Ribs threaded on a round spar can turn and slide. We need one upright web, 198 mm behind the leading edge, that fixes the angle and spacing of all the ribs in a wing's centre section while the glue sets.

Heights are from the wing's underside, x from its middle. Between the skins there is room from 0.8 to 28.3 mm.

- Inner ribs at x ±62 (4 mm thick), ±215 and ±395 (1.5 mm). They are on the spar first, each slotted from the top down to 15 mm.
- Ribs at ±465 and ±515, 2 mm thick, then slide on from the ends. Their closed slots are 12.2 mm high, centred at 15.
- End ribs fill x 573 to 575. Their closed slots are 8.2 mm high, centred at 15, and nothing may stand out of their outer faces.

Slot widths will follow your thickness. The web carries little load but flies, so weight counts. Make it for 60 wings a year.

The inner ribs are already on the spar, so the web has to come down from above. It is slotted from below up to 15 mm, where the ribs' own slots end, and the two lock as half laps. The slots are 0.2 mm wider than the ribs: 4.2 mm at ±62 and 1.7 mm at the others.

The outer ribs come on from the ends and have closed slots, so the full height stops at x 464, the face of the first of them. From there a 12 mm tongue runs on to the end rib, and an 8 mm tenon enters it. The shoulder between the two stops the end rib at 573. The tenon ends 0.15 mm short of the outer face.

One-millimetre birch plywood is enough for a part that mainly places others. It is about 27 mm high, to be bonded to both skins, and 18 windows with round corners take weight out. The laser cuts every slot, shoulder and hole in one setting, so the rib spacing comes from the machine. At ±515 a plain tongue would set the angle of the ribs but not their place: they could slide up to 48 mm inward, until they met the ribs at ±465. A shoulder can't stop them, since the ribs at ±465 have the same slots and must pass it. So the tongue has a 2 mm hole at x ±513. Once the rib at 465 is on, a birch pin, 2 mm thick and 10 mm long, is pressed halfway through the hole, and the next rib comes up against it at 514. The two pins stay in the wing and weigh 0.04 g together. The ribs are held against pins and shoulders until the glue has set.

The model, in build123d:

```python
"""Centre comb. The centre wing's rear web: half-lapped with the inner ribs, then a tongue through the ribs at 465 and 515 and a tenon in the end rib.
It is drawn flat: x from the wing's middle, y up from the wing's underside, z through the plywood."""

from itertools import pairwise
from build123d import *

BOND = 0.15  # glue line, and the play on each side in a printed socket
FIT = 0.1  # play on each side in a laser-cut hole or slot
THIN_PLY = 1
RIB = 1.5
PLY = 2
RIM = 3.5  # wood left above and below a lightening window
FACING, CORE = 0.1, 0.6
SKIN = CORE + 2 * FACING
CHORD, TIP_CHORD, TRAILING_EDGE = 320, 245, 1.7
JOINT_X, PANEL_SPAN = 575, 880
WING_NOSE = [(40, 0, 340), (0, 5.5, 5), (0, 17, 8), (16, 30, 42), (65, 40.5, 220), (148, 40.5, 320)]  # flat-bottomed, 12.5 % thick
COMB_Y, COMB_LAP, COMB_TONGUE, COMB_TENON = 198, 15, 12, 8  # the rear web, which spaces and clocks the ribs; its half laps meet at COMB_LAP
SADDLE_POST = 4
STOP_D = 2  # birch pin through the tongue, pressed in once the rib at 465 is on; it stops the rib at 515
CENTRE_RIBS, BOOM_RIBS = (215, 395), 25
BOLT_X = 62
BOOM_X = 490
UNDER_SKIN = SKIN + BOND


def wing_top(y):
    """The height of the straight rear part of the upper skin."""
    return TRAILING_EDGE + (CHORD - y) * (WING_NOSE[-1][1] - TRAILING_EDGE) / (CHORD - WING_NOSE[-1][0])


def wing_corners(x=0, end=CHORD):
    """The wing's section x outboard of the joint: it shrinks toward the straight trailing edge."""
    k = 1 - (1 - TIP_CHORD / CHORD) * x / PANEL_SPAN
    nose = [(CHORD - (CHORD - y) * k, z * k + TRAILING_EDGE * (1 - k) * (i > 1), r) for i, (y, z, r) in enumerate(WING_NOSE)]
    return [(end, 0, 0), *nose, (end, wing_top(end), 0)]


def inset_corners(corners, inset):
    points = [Vector(y, z) for y, z, _ in corners]
    inward = [Vector((b - a).Y, (a - b).X).normalized() for a, b in pairwise([points[-1], *points, points[0]])]
    points = [p + (m + n) * (inset / (1 + m.dot(n))) for p, (m, n) in zip(points, pairwise(inward))]
    return [(p.X, p.Y, radius - inset) for p, (_, _, radius) in zip(points, corners)]


def foil(corners, inset=0):
    """A section with its corners rounded, inset all round."""
    corners = inset_corners(corners, inset)
    with BuildSketch() as sketch:
        Polygon(*[(y, z) for y, z, _ in corners[::-1]], align=None)
        for y, z, radius in corners[1:-1]:
            fillet(sketch.vertices().sort_by_distance((y, z))[0], radius)
    return sketch.sketch


def band(x=(-999, 999), y=(-999, 999), r=0, mode=Mode.ADD):
    """A rectangle between limits, with round corners."""
    with Locations((sum(x) / 2, sum(y) / 2)):
        size = [max(v) - min(v) for v in (x, y)]
        return RectangleRounded(*size, r, mode=mode) if r else Rectangle(*size, mode=mode)


def comb_top(x):
    """How high the rear web may be, x outboard of the joint."""
    strip = foil(wing_corners(x), UNDER_SKIN) & Pos(COMB_Y, 0) * Rectangle(THIN_PLY, 99, mode=Mode.PRIVATE)
    return min(v.Y for v in strip.vertices() if v.Y > COMB_LAP)


def comb_cuts(stations, laps, tops):
    """Windows in each bay of a rear web, and from below a slot of each (x, width)."""
    for (a, b), high in zip(pairwise(stations), tops):
        count = round((b - a) / 50)
        for k in range(count if b - a > 60 else 0):
            band((a + 4 + (b - a - 4) * k / count, a + (b - a - 4) * (k + 1) / count), (UNDER_SKIN + RIM, high - RIM), 6, Mode.SUBTRACT)
    for x, wide in laps:
        band((x - wide / 2 - FIT, x + wide / 2 + FIT), (-1, COMB_LAP), mode=Mode.SUBTRACT)


shoulder, top, ribs = BOOM_X - BOOM_RIBS - PLY / 2, comb_top(0), [(BOLT_X, SADDLE_POST), *[(x, RIB) for x in CENTRE_RIBS]]
ribs = sorted((hand * x, wide) for x, wide in ribs for hand in (1, -1))
stop = BOOM_X + BOOM_RIBS - PLY / 2 - STOP_D / 2  # the pin touches the rib's inner face
with BuildPart() as comb:
    with BuildSketch():
        band((-shoulder, shoulder), (UNDER_SKIN, top))
        for half, high in ((JOINT_X - PLY, COMB_TONGUE), (JOINT_X - BOND, COMB_TENON)):
            band((-half, half), (COMB_LAP - high / 2, COMB_LAP + high / 2))
        comb_cuts([-shoulder, *[x for x, _ in ribs], shoulder], ribs, [top] * (len(ribs) + 1))
        with Locations((-stop, COMB_LAP), (stop, COMB_LAP)):
            Circle(STOP_D / 2, mode=Mode.SUBTRACT)
    extrude(amount=THIN_PLY)

result = comb.part
```
